- Fixed part of a relief valve that bypasses a clogged filter.
- Datum: a spot face, 24 mm across, reached through a 24 mm outlet bore in line with it; plus is outward.
- Housing wall: M22 x 1.5, 9.5 mm thick at axis height and 6.7 mm at the bottom of the thread, with the inlet passage behind it. This part goes in down the outlet bore.
- Disc: flat rubber face, 19.5 mm across, at +3.9 when shut; its 7 mm hub reaches in to −5.8.
- Stem: 4 mm, on the axis, must slide freely. Its washer is at −25 when shut and must be stopped after 3 mm of travel.
- Spring: 8 mm outside, 6.4 mm inside, 14 mm long when shut, pushing the washer inward with 11.7 N.
- Must open at 0.5 bar and pass 31 m³/h below 0.7 bar.
- Oil mist, 80 °C; 2,000 a year.

Spring force and opening pressure fix the sealed area: 11.7 N / 0.05 MPa = 234 mm². A turned bead from 17 to 17.6 mm diameter gives 235 mm². Its narrow land lets a weak spring press the rubber tight.

Everything shares one axis, so it is turned from C360 brass bar and nickel plated. The brass also makes a good slide for the stem.

A 4 mm web carries a 6 mm guide with a 4.2 mm bore, 15 mm long. The spring sits round it on the web, and its end at −22 stops the washer after 3 mm. Seven 4.5 mm vents through the web give 111 mm². Only 0.8 mm of metal is left between them, so they need careful drilling.

The 23.5 mm collar just passes the outlet bore. Two notches in its edge take a tubular spanner, and a thread relief lets the collar seat flat.

The part in OpenSCAD (millimetres):

```openscad
// Valve seat. z = 0 is under the collar. The web carries the stem's guide, whose end stops the lift.

$fn = 96;
eps = 0.01;

VALVE_D = 22;
VALVE_L = 11;
VALVE_CHAMFER = 1;
RELIEF_D = 19.8;
RELIEF_W = 2.5;
// two notches for a tubular peg spanner
COLLAR_D = 23.5;
COLLAR_T = 3;
NOTCH_W = 3;
NOTCH_CIRCLE = 23.2;
VALVE_BORE = 17;
BEAD_LAND = 0.3;
BEAD_H = 1;
WEB_T = 4;
VENT_D = 4.5;
VENT_CIRCLE = 12.3;
VENTS = 7;
GUIDE_D = 6;
GUIDE_BORE = 4.2;
LIFT = 3;
SPRING_FITTED = 14;
GUIDE_L = SPRING_FITTED - LIFT;
BEAD_Z = COLLAR_T + BEAD_H;  // along the valve, from under its collar

land = VALVE_BORE / 2 + BEAD_LAND;

module body() {
    rotate_extrude()
        polygon([
            [0, -VALVE_L - GUIDE_L],
            [GUIDE_D / 2, -VALVE_L - GUIDE_L],
            [GUIDE_D / 2, -VALVE_L],
            [VALVE_D / 2 - VALVE_CHAMFER, -VALVE_L],
            [VALVE_D / 2, -VALVE_L + VALVE_CHAMFER],
            [VALVE_D / 2, -RELIEF_W],
            [RELIEF_D / 2, -RELIEF_W],
            [RELIEF_D / 2, 0],
            [COLLAR_D / 2, 0],
            [COLLAR_D / 2, COLLAR_T],
            [land + BEAD_H, COLLAR_T],
            [land, BEAD_Z],
            [0, BEAD_Z]
        ]);
}

module notch() {
    translate([0, 0, -eps])
        linear_extrude(COLLAR_T + 2 * eps)
            hull()
                for (x = [NOTCH_CIRCLE / 2, NOTCH_CIRCLE / 2 + NOTCH_W])
                    translate([x, 0]) circle(d = NOTCH_W);
}

difference() {
    body();

    translate([0, 0, WEB_T - VALVE_L])
        cylinder(d = VALVE_BORE, h = BEAD_Z + VALVE_L - WEB_T + eps);

    translate([0, 0, -VALVE_L - GUIDE_L - eps])
        cylinder(d = GUIDE_BORE, h = GUIDE_L + WEB_T + 2 * eps);

    for (i = [0 : VENTS - 1])
        rotate([0, 0, i * 360 / VENTS])
            translate([VENT_CIRCLE / 2, 0, -VALVE_L - eps])
                cylinder(d = VENT_D, h = WEB_T + 2 * eps);

    for (a = [0, 180])
        rotate([0, 0, a]) notch();
}
```
